People lead our robot by a handle beside its tool flange. It houses the enabling switches. 2,000 a year.

Datum: the flange body's axis at its lower shoulder face, Y outward, heights upward. The body is 84 mm across up to 39 mm high, then widens to 88. Below the shoulder its neck is 63 across. The tool face lies 10 mm below the shoulder; stay above it. Two M3 threads enter the shoulder from below at x = ±17, y = 33.

A board, 1.6 thick and 18 high, stands in the middle plane from y = 47 to 84, centred 13 mm up. Switches on both sides reach 14.8 mm out at y = 63.

Soft buttons snap into both flanks, centred 13 mm up. Each spans y = 48 to 78, is 22 high toward the body and 14 at the far end, and has a groove 1 mm deep round its edge. A round one, 10.4 across, sits on top at y = 60.

A groove 0.6 wide and 0.4 deep circles the body 19 mm up; continue it. Expect 50 N near the tip.

A hand has to close round both buttons, so the handle tapers from about 57 mm where it leaves the body to 30 mm at its tip, 90 mm out. It is a hollow moulding in PA6-GF30, whose glass fibre keeps a 2 mm wall stiff under a squeeze.

Two solid pads under the shoulder take the screws. Pulled down by 50 N at y = 85, the grip levers on the shoulder's inner edge and loads each M3 screw with at most 50 x 58 / (2 x 6) = 240 N.

The flank windows are 1.1 mm smaller all round than the buttons, so the soft caps grip the wall as a grommet does. Slides in the mould form them. The round hole on top and the screw holes are drilled in a jig.

Inside, two ribs guide the board along three edges. Their roots have a radius of 0.7 mm where they meet the wall. The root end is cut to the flange body's shape with 0.2 mm of air, and 0.5 mm round the neck below the shoulder. The groove runs on round the outside, tipped by 1° so that it follows the mould's pull.

The model, in FreeCAD:

```python
"""Grip. Z runs down here: the brief's shoulder face is at z = 97, and DOWN, which is -Z, points up."""

import math
import FreeCAD as App
import Part
from FreeCAD import Vector

TOWER_R = 44
CLEARANCE = {3: 3.4}
SUNK_HEAD = 2.24                    # ISO 10642: head over thread


def sin(a):
    return math.sin(math.radians(a))


def cos(a):
    return math.cos(math.radians(a))


def turned(points, x=0, y=0):
    """A body turned about a vertical axis through (x, y) from an outline of (radius, z)."""
    corners = [Vector(x + r, y, z) for r, z in points]
    face = Part.Face(Part.makePolygon(corners + corners[:1]))
    return face.revolve(Vector(x, y, 0), Vector(0, 0, 1), 360)


def prism(corners, along):
    return Part.Face(Part.makePolygon(corners + corners[:1])).extrude(along)


FLANGE_R, FLANGE_BAND, FLANGE_END = 42, 56, 97
SEAM_Z, SEAM_WIDTH, SEAM_DEPTH = 78, 0.6, 0.4
TOOL_FLANGE_D = 63                  # ISO 9409-1-50-4-M6

GRIP_ROOT, GRIP_TIP = 20, 90
GRIP_ROOT_HALF, GRIP_TIP_HALF = 31, 15
GRIP_TOP, GRIP_TIP_TOP = 58, 72
GRIP_BOTTOM, GRIP_TIP_BOTTOM = 101, 99.5
GRIP_CORNER, GRIP_END = 8, 7
GRIP_WALL = 2
GRIP_RIB_ROOT = 0.7
GRIP_PULL = 1
GRIP_SCREWS = ((17, 33), (-17, 33))

BUTTON_Y, BUTTON_HALF, BUTTON_Z, BUTTON_CORNER = (48, 78), (11, 7), 84, 4
GROOVE_DEPTH, GROOVE_SQUEEZE = 1, 0.1       # each button sits on the grip's wall like a grommet
MODE_BUTTON_Y, MODE_BUTTON_D = 60, 10.4
GRIP_BOARD_HALF = 9


def grip_half_width(y):
    return GRIP_ROOT_HALF + (GRIP_TIP_HALF - GRIP_ROOT_HALF) * (y - GRIP_ROOT) / (GRIP_TIP - GRIP_ROOT)


def rounded_section(y, half, top, bottom, r):
    """A rounded rectangle across the grip at y."""
    centres = [(half - r, bottom - r), (r - half, bottom - r), (r - half, top + r), (half - r, top + r)]
    arcs = []
    for i, (x, z) in enumerate(centres):
        arcs.append(Part.Arc(*[Vector(x + r * cos(a), y, z + r * sin(a)) for a in (90 * i, 90 * i + 45, 90 * i + 90)]))
    edges = []
    for i, arc in enumerate(arcs):
        edges.append(arc.toShape())
        edges.append(Part.LineSegment(arc.EndPoint, arcs[(i + 1) % 4].StartPoint).toShape())
    return Part.Wire(edges)


def grip_body(wall=0):
    sections = []
    for y in (GRIP_ROOT - bool(wall), GRIP_TIP - wall):
        t = (y - GRIP_ROOT) / (GRIP_TIP - GRIP_ROOT)
        top = GRIP_TOP + t * (GRIP_TIP_TOP - GRIP_TOP) + wall
        bottom = GRIP_BOTTOM + t * (GRIP_TIP_BOTTOM - GRIP_BOTTOM) - wall
        sections.append(rounded_section(y, grip_half_width(y) - wall, top, bottom, GRIP_CORNER - wall))
    body = Part.makeLoft(sections, True, True)
    tip = max(body.Faces, key=lambda face: face.CenterOfMass.y)
    return body.makeFillet(GRIP_END - wall, tip.Edges)


def grip_room():
    """The hollow of the grip, and the room that the flange body takes from its root. Pads take the screws, and two ribs the board along three of its edges."""
    rail = GRIP_BOARD_HALF - 2.5
    room = grip_body(GRIP_WALL)
    walls = room.Shells[0]

    board = [(50, 60), (66, 60), (66, BUTTON_Z - rail - 0.1), (76, BUTTON_Z - rail + 0.3), (76, BUTTON_Z + rail), (50, BUTTON_Z + rail)]
    notch = prism([Vector(-5, y, z) for y, z in board], Vector(10, 0, 0))
    for side in (1, -1):
        plan = [(1.2, 52), (2.1, 52), (2.5, GRIP_TIP), (0.8, GRIP_TIP)]
        rib = prism([Vector(side * x, y, 60) for x, y in plan], Vector(0, 0, 45))
        room = room.cut(rib.cut(notch))

    flanks = [f for f in room.Faces if isinstance(f.Surface, Part.Plane) and abs(f.Surface.Axis.x) > cos(2)]
    roots = []
    for edge in [e for f in flanks for e in f.Edges]:
        middle = edge.valueAt((edge.FirstParameter + edge.LastParameter) / 2)
        if walls.distToShape(Part.Vertex(middle))[0] < 0.01:
            roots.append(edge)
    room = room.makeFillet(GRIP_RIB_ROOT, roots)

    for x, y in GRIP_SCREWS:
        plan = [(x - 4, 15), (x + 4, 15), (x + 5.5, GRIP_TIP), (x - 5.5, GRIP_TIP)]
        room = room.cut(prism([Vector(px, py, FLANGE_END) for px, py in plan], Vector(0, 0, 6)))

    flange = turned([
        (0, 50),
        (TOWER_R + 0.2, 50),
        (TOWER_R + 0.2, FLANGE_BAND + 0.1),
        (FLANGE_R + 0.2, FLANGE_BAND + 2.1),
        (FLANGE_R + 0.2, FLANGE_END),
        (TOOL_FLANGE_D / 2 + 0.5, FLANGE_END),
        (TOOL_FLANGE_D / 2 + 0.5, 110),
        (0, 110),
    ])
    return room.fuse(flange).removeSplitter()


def grip_window(side):
    inset = GROOVE_DEPTH + GROOVE_SQUEEZE
    (y0, y1), (h0, h1) = BUTTON_Y, BUTTON_HALF
    points = [(y0 + inset, inset - h0), (y1 - inset, inset - h1), (y1 - inset, h1 - inset), (y0 + inset, h0 - inset)]
    window = prism([Vector(side * 8, y, BUTTON_Z + h) for y, h in points], Vector(side * 70, 0, 0))
    return window.makeFillet(BUTTON_CORNER - inset, [e for e in window.Edges if e.BoundBox.XLength > 1])


def grip_seam():
    """It carries the flange body's seam on round the grip."""
    size = 2 * GRIP_TIP
    seam = Part.makeBox(size, size, SEAM_WIDTH, Vector(-size / 2, FLANGE_R - size / 2, SEAM_Z))
    seam = seam.rotated(Vector(0, FLANGE_R, SEAM_Z), Vector(1, 0, 0), GRIP_PULL)
    return seam.cut(grip_body(SEAM_DEPTH))


def grip_screws():
    """Countersunk clearance holes for M3, with a well above each."""
    z = GRIP_BOTTOM - 0.6
    r, sink = CLEARANCE[3] / 2, round(SUNK_HEAD * 3, 2) / 2
    well, flare = 1, 0.5
    points = [(0, z + well), (sink + flare, z + well), (sink + flare, z + flare), (r, z - sink + r), (r, FLANGE_END), (0, FLANGE_END)]
    return [turned(points, x, y) for x, y in GRIP_SCREWS]


def mode_button_hole():
    """On the grip's back, square to it."""
    slope = (GRIP_TIP_TOP - GRIP_TOP) / (GRIP_TIP - GRIP_ROOT)
    at = Vector(0, MODE_BUTTON_Y, GRIP_TOP + slope * (MODE_BUTTON_Y - GRIP_ROOT))
    inward = Vector(0, -slope, 1).normalize()
    d = round(MODE_BUTTON_D - 2 * (GROOVE_DEPTH + GROOVE_SQUEEZE), 1)
    out = 0.6
    return Part.makeCylinder(d / 2, GRIP_WALL + 0.5 + out, at - inward * out, inward)


def grip_holes():
    return grip_screws() + [mode_button_hole()]


drilled = True

grip = grip_body().cut([grip_room(), grip_window(1), grip_window(-1), grip_seam()])
if drilled:
    grip = grip.cut(grip_holes())

result = grip.removeSplitter()
Part.show(result)
```
